A camera's battery door, a 1.6 mm polycarbonate plate, is locked by a flat slider on its inner face, and this part must guide the slider and back up its spring. From the slider's tail (y 0) and the door's inner face (z 0), in mm, the slider is 7 wide, 1.4 thick and 15 long, moves back 1.7, and must stand free from y 12.2 on; the door's edge is at y 13.7. Its spring, 1.4 across, is 7.5 long when fitted and pushes with 0.7 to 1.7 N from y -2.3, the battery hangs 2.9 above the door, and if its catch is open the slider's tip is pressed away from the door with 2 N. The door may be grooved 0.5 deep, and 200,000 are needed a year.

The part is a small box, open below and at the front, injection moulded in PC like the door, so that the two can be welded by ultrasound. This needs no screws, for which the 1.6 mm door has no depth.

- **Guide:** the room inside is 7.3 mm wide and 1.6 mm high above the door, which leaves 0.15 mm at each side of the slider and 0.2 mm above it.
- **Spring seat:** the closed end stands at y -2.3, so the slider still has 0.6 mm behind it at full travel.
- **Walls:** 1.15 mm all round. The top comes to 2.75 mm, just under the battery.
- **Weld:** the rim goes 0.5 mm into the door's groove. A ridge 0.3 mm high runs along each long side and melts first. The door's designer is asked for a groove that clears the rim by 0.1 mm all round, its front ends included, and so is 1.35 mm wide. As drawn, the door's groove has only the rim's own 1.15 mm, so the rim can jam in it and the melt has nowhere to go; at 1.35 mm, the gaps at the rim's two sides hold 2 x 0.1 x 0.5 = 0.1 mm² of melt, and a ridge, 0.6 mm wide at its root, gives 0.6 x 0.3/2 = 0.09 mm². The tip's 2 N, levered over the front edge, lifts the box with 2 x 14.4/12.2 = 2.4 N, shared by two welds 14.5 mm long.

The model, in CadQuery:

```python
"""Latch cover. It guides the latch and seats its spring; two ridges melt as its rim is welded into a groove of the door by ultrasound."""

import cadquery as cq

LATCH_W = 7
LATCH_T = 1.4
LATCH_STROKE = 1.7
LATCH_L = 15
LATCH_ROOM = LATCH_STROKE + 0.6
LATCH_WALL, WELD_GROOVE, WELD_RIDGE = 1.15, 0.5, 0.3


def latch_room(wall=0):
    half = LATCH_W / 2 + 0.15 + wall
    return cq.Workplane("XY", origin=(0, -LATCH_ROOM - wall, -WELD_GROOVE)).box(
        2 * half,
        LATCH_L - 2.8 + LATCH_ROOM + wall,
        LATCH_T + 0.2 + wall + WELD_GROOVE,
        centered=(True, False, False),
    )


corner = latch_room(LATCH_WALL / 2).val().BoundingBox()
ridge = [(-WELD_RIDGE, 0), (0, -WELD_RIDGE), (WELD_RIDGE, 0)]

cover = latch_room(LATCH_WALL).cut(latch_room())
for sign in (-1, 1):
    cover = cover.union(
        cq.Workplane("XZ", origin=(sign * (LATCH_W / 2 + 0.15 + LATCH_WALL / 2), LATCH_L - 2.8, -WELD_GROOVE))
        .polyline(ridge)
        .close()
        .extrude(LATCH_L - 2.8 + LATCH_ROOM)
    )

result = cover
```
